Four cables run through the middle of a robot's forearm drive, where a hollow steel shaft spins at up to 2,080 rpm; this part keeps them apart. Distances are from the reducer's output face, rearward. The forearm bolts to that face and has a recess in it, 44 mm in diameter and 3 deep, to hold the part; the reducer's own bore there is 38 mm. The shaft is bored 29 mm and ends at 72. A pulley behind it has a 28 mm eye, and a rubber V-ring must sit on the part from 90 to 96. The cables' plugs, up to 16 mm thick, pass one at a time beside cables already in, and the last needs 23 mm. 300 a year.

The room is a ring between 23 mm for the plugs and 28 for the pulley's eye. I take a 24 mm bore and 27 outside: a 1.5 mm wall, with 0.5 mm of clearance in the eye and 1 mm in the shaft. So thin a tube must not score the shaft or the cables if it is touched, so I turn it from acetal bar, which slides dry.

A flange 43.94 mm in diameter and 3 thick drops into the forearm's recess. The reducer's face covers its rim and shuts it in, so it needs no screws and turns with the forearm. The tube reaches 99 mm behind the output face, 3 mm past the V-ring. The bore has a 1.5 mm chamfer at the flange and 0.5 at the far end, so that plugs and cables don't catch.

The part in CadQuery (millimetres):

```python
"""J4 guard tube."""

import cadquery as cq

LEAD = 0.5
J4_OUT_X = -104
GUARD_D, GUARD_BORE, GUARD_FLANGE, GUARD_END_X = 27, 24, (44, 3), -5


def spin(profile):
    """Revolves (radius, height) points about the Z axis."""
    return cq.Workplane("XZ").polyline(profile).close().revolve(360, (0, 0), (0, 1))


C = LEAD
GUARD_L = GUARD_END_X - J4_OUT_X
GUARD_OUTSIDE = [(GUARD_FLANGE[0] / 2 - C, -GUARD_FLANGE[1]), (GUARD_FLANGE[0] / 2 - 0.03, C - GUARD_FLANGE[1]), (GUARD_FLANGE[0] / 2 - 0.03, 0), (GUARD_D / 2, 0), (GUARD_D / 2, GUARD_L - C), (GUARD_D / 2 - C, GUARD_L)]
GUARD_INSIDE = [(GUARD_BORE / 2 + 1.5, -GUARD_FLANGE[1]), (GUARD_BORE / 2, 1.5 - GUARD_FLANGE[1]), (GUARD_BORE / 2, GUARD_L - C), (GUARD_BORE / 2 + C, GUARD_L)]

result = spin(GUARD_OUTSIDE + GUARD_INSIDE[::-1])
```
